The hopper is turned by a gear motor through two round belts, 10 mm thick. We want one small pulley that serves as the driver of both.

The motor runs at 80 rpm. The first belt goes to a pulley of 100 mm pitch diameter on a countershaft, the second from the countershaft to a 250 mm ring on the hopper, which should turn at about 20 rpm. Both driving shafts are 14 mm with a 5 x 5 mm key, which is 18 mm long on the countershaft.

Measured from the belt's plane, the motor's mounting plate is 7.5 mm away on one side and a cover 22.5 mm away on the other. On the countershaft a shoulder, 22 mm in diameter, supports the pulley 15 mm from the belt's plane.

At worst the hopper takes 15 N m, so the second belt pulls 15 / 0.125 = 120 N. Both places are covered but dusty. At two per machine, that makes 600 a year.

Using the same pulley twice fixes its size. With pitch radius r, 80 x r/50 x r/125 = 20 rpm gives r = 39.5 mm. At 40 mm the hopper turns at 20.5 rpm.

The groove is a half round of 5 mm radius, centred on the 80 mm rim, so the belt lies half sunk in it. The rim is 14 mm wide. That leaves 2 mm beside the groove and 0.5 mm to the motor's plate.

All the extra length is on the other side, where a 28 mm hub ends 15 mm from the belt's plane, on the countershaft's shoulder. An M5 set screw in this hub bears on the key, clear of the groove.

The worst torque is 120 N x 40 mm = 4.8 N m, or 690 N at the shaft's surface. Over 13 x 1.7 mm of key flank that is about 31 N/mm², which 6061-T6 carries easily. It is turned from bar and the keyway broached, so 600 a year need no special tooling.

The part in build123d (millimetres):

```python
"""Stir pulley."""

from math import radians, sin, tan
from build123d import *

KEYS = {11: (4, 4, 2.5, 1.8), 14: (5, 5, 3, 2.3), 18: (6, 6, 3.5, 2.8), 20: (6, 6, 3.5, 2.8), 25: (8, 7, 4, 3.3)}  # DIN 6885: b, h, t1, t2
CUT = Mode.SUBTRACT
X, Y, Z = Vector(1, 0, 0), Vector(0, 1, 0), Vector(0, 0, 1)


def outline(corners):
    """A face through corners (u, v) or (u, v, radius)."""
    spots, runs = [Vector(c[0], c[1]) for c in corners], []
    for k, corner in enumerate(corners):
        here = spots[k]
        if len(corner) < 3 or not corner[2]:
            runs.append([here])
            continue
        back, on = (spots[k - 1] - here).normalized(), (spots[(k + 1) % len(spots)] - here).normalized()
        half, r = radians(back.get_angle(on)) / 2, corner[2]
        runs.append([here + back * (r / tan(half)), here + (back + on).normalized() * (r / sin(half) - r), here + on * (r / tan(half))])
    return linked(runs)


def linked(runs):
    """A face through single points and three-point arcs, with straight lines between them."""
    edges = []
    for run, following in zip(runs, runs[1:] + runs[:1]):
        if len(run) == 3:
            edges.append(Edge.make_three_point_arc(*run))
        if (Vector(run[-1]) - Vector(following[0])).length > 1e-5:
            edges.append(Edge.make_line(run[-1], following[0]))
    return Face(Wire(edges))


def oblong(u0, u1, v0, v1, r=0):
    return [(u0, v0, r), (u1, v0, r), (u1, v1, r), (u0, v1, r)]


def prism(axis, section, a, b, mode=Mode.ADD):
    """Extrudes a section from a to b along an axis; it is drawn in (y, z) for "x", (x, z) for "y" and (x, y) for "z"."""
    plane, direction = {"x": (Plane.YZ.offset(a), X), "y": (Plane.XZ.offset(-a), Y), "z": (Plane.XY.offset(a), Z)}[axis]
    extrude(plane * (outline(section) if isinstance(section, list) else section), amount=b - a, dir=direction, mode=mode)


def rounds(axis, d, centres, a, b, mode=Mode.ADD):
    """Cylinders from a to b along an axis, their centres given as for prism."""
    a, b = sorted((a, b))
    planes = [Plane({"x": (a, u, v), "y": (u, a, v), "z": (u, v, a)}[axis], z_dir={"x": X, "y": Y, "z": Z}[axis]) for u, v in centres]
    add([Solid.make_cylinder(d / 2, b - a, plane) for plane in planes], mode=mode)


def drill(axis, d, centres, a, b):
    rounds(axis, d, centres, a, b, CUT)


def spun(profile, mode=Mode.ADD):
    """Revolves a closed profile (r, z) about z."""
    revolve(Plane.XZ * outline(profile), Axis.Z, mode=mode)


def turned(start, *steps, bore=0, edge=0.5, mode=Mode.ADD):
    """A stepped round along z from start: each step is (diameter, where it ends); both ends are chamfered."""
    profile, z = [], start
    for d, end in steps:
        profile += [(d / 2, z), (d / 2, end)]
        z = end
    if edge:
        (r0, z0), (r1, z1) = profile[0], profile[-1]
        profile = [(r0 - edge, z0), (r0, z0 + edge), *profile[1:-1], (r1, z1 - edge), (r1 - edge, z1)]
    spun([(bore / 2, start), *profile, (bore / 2, z)], mode)


def bored(start, *steps):
    turned(start, *steps, edge=0, mode=CUT)


def keyed_bore(d, a, b, screw_at=None, screw=5, corner=0):
    """A bore with its DIN 6885 keyway toward +x, and a tapped hole over the key."""
    width, _, _, deep = KEYS[d]
    bored(a, (d, b))
    prism("z", oblong(0, d / 2 + deep, -width / 2, width / 2, corner), a, b, CUT)
    if screw_at is not None:
        drill("x", screw, [(0, screw_at)], 0, 60)


CORD = 10
STIR_PULLEY_R = 40
STIR_D, CORD_RIM, CORD_SCREW, CORD_HUB = 14, 7, 10.5, 15  # round belts' pulleys: bore, and from the groove their face, set screw and hub
r = STIR_PULLEY_R

with BuildPart() as pulley:
    turned(-CORD_RIM, (2 * r, CORD_RIM), (28, CORD_HUB))
    Torus(r, CORD / 2, mode=CUT)
    keyed_bore(STIR_D, -CORD_RIM, CORD_HUB, CORD_SCREW)

result = pulley.part
```
